A row of seven steel fingers swings through 90° to hold a sack. This part carries the fingers and turns them.

- Datum: its middle. Fingers at a pitch of 85, the middle one at 0. Each is Ø12 at the root with an M8 stud that is drawn in by a nut.
- Two bearings, 17 × 35 × 10, have their inner faces 281 from the middle. A washer and an M6 screw hold each end.
- A lever, 15 thick with a 30 mm bore and an 8 × 7 × 20 key, sits at −45. The key lies on the side away from the fingertips' swing, square to the fingers.
- Emergency stop: the lever brings 59 N m and pulls with 1,000 N across the shaft, along the fingers.
- It touches food and feed sacks, in dusty air.
- 240 a year.

Contact with sacks asks for stainless steel, and the lever's bore gives the diameter: bright 304 bar, Ø30 mm, used as drawn. Only the ends are turned, to a Ø22 shoulder and Ø17 journals, and tapped M6. The whole shaft is 581 mm long.

Each finger stands with its full Ø12 in a reamed socket 16 mm deep, so bending goes into the bar and the stud only pulls. Flats 20 mm long, 24 mm apart, give socket and nut square faces. A Ø9 hole takes the stud through. The keyway, 4 mm deep, lies between two fingers.

The sockets are the weak sections. With 1,000 N at the lever and 572 mm between bearing centres, the nearest socket sees about 120 N m on some 1,220 mm³, or 100 MPa. That is about half the yield of 304.

The part in FreeCAD (millimetres):

```python
"""Comb shaft. Along z; the fingers point to -x."""

import FreeCAD as App
import Part
from FreeCAD import Vector

CLEAR = {3: 3.4, 4: 4.5, 5: 5.5, 6: 6.6, 8: 9, 10: 11, 12: 13.5, 16: 17.5, 20: 22}
LEAD_IN = 0.5
COMB_TAP = 18
LEG_T = 20
LEG_X = 272
COMB_D = 30
COMB_FLAT = 12
COMB_SEAT = 20
BEARING = (17, 35, 10)
JOURNAL_SHOULDER = 22
FINGERS = [85 * k for k in range(-3, 4)]
FINGER_D = 12
FINGER_SOCKET = 16
LEVER_X = -45


def holes(points, direction, d, depth):
    """Holes from the given points along a direction."""
    return [Part.makeCylinder(d / 2, depth, p, direction) for p in points]


def turn(profile):
    """Revolves (diameter, z) points about Z."""
    points = [Vector(d / 2, 0, z) for d, z in profile]
    section = Part.Face(Part.makePolygon(points + points[:1]))
    return section.revolve(Vector(0, 0, 0), Vector(0, 0, 1), 360)


def block(x, y, z):
    """A box between the given (from, to) pairs."""
    return Part.makeBox(abs(x[1] - x[0]), abs(y[1] - y[0]), abs(z[1] - z[0]), Vector(min(x), min(y), min(z)))


def both(half):
    return -half, half


def slot(centre, length, width, depth):
    """A slot along z, sunk from its centre towards +y."""
    r, h = width / 2, (length - width) / 2
    a, b = centre + Vector(-r, 0, -h), centre + Vector(-r, 0, h)
    c, d = centre + Vector(r, 0, h), centre + Vector(r, 0, -h)
    wire = Part.Wire([
        Part.LineSegment(a, b).toShape(),
        Part.Arc(b, centre + Vector(0, 0, h + r), c).toShape(),
        Part.LineSegment(c, d).toShape(),
        Part.Arc(d, centre + Vector(0, 0, -h - r), a).toShape(),
    ])
    return Part.Face(wire).extrude(Vector(0, depth, 0))


BEARING_X = LEG_X + LEG_T - BEARING[2] - 1
COMB_END = BEARING_X + BEARING[2] - 0.5
COMB_BODY = LEG_X - 2
COMB_KEY_L = 20
KEY_W = 8
KEY_SUNK = 4

c, journal = LEAD_IN, BEARING[0] + 0.01
end = [(COMB_D, COMB_BODY - c), (COMB_D - 2 * c, COMB_BODY), (JOURNAL_SHOULDER, COMB_BODY), (JOURNAL_SHOULDER, BEARING_X), (journal, BEARING_X), (journal, COMB_END - c), (journal - 2 * c, COMB_END), (0, COMB_END)]
piece = turn([(d, -z) for d, z in end[::-1]] + end)
for side in (-1, 1):
    piece = piece.cut(holes([Vector(0, 0, side * COMB_END)], Vector(0, 0, -side), 6, COMB_TAP))
    piece = piece.cut([
        block((side * COMB_FLAT, side * COMB_D), both(COMB_D), (z - COMB_SEAT / 2, z + COMB_SEAT / 2))
        for z in FINGERS
    ])
piece = piece.cut(holes([Vector(COMB_FLAT, 0, z) for z in FINGERS], Vector(-1, 0, 0), CLEAR[8], 2 * COMB_FLAT))
piece = piece.cut(holes([Vector(FINGER_SOCKET - COMB_FLAT, 0, z) for z in FINGERS], Vector(-1, 0, 0), FINGER_D, FINGER_SOCKET))
piece = piece.cut(slot(Vector(0, -COMB_D / 2, LEVER_X), COMB_KEY_L, KEY_W, KEY_SUNK))

result = piece.removeSplitter()
Part.show(result)
```
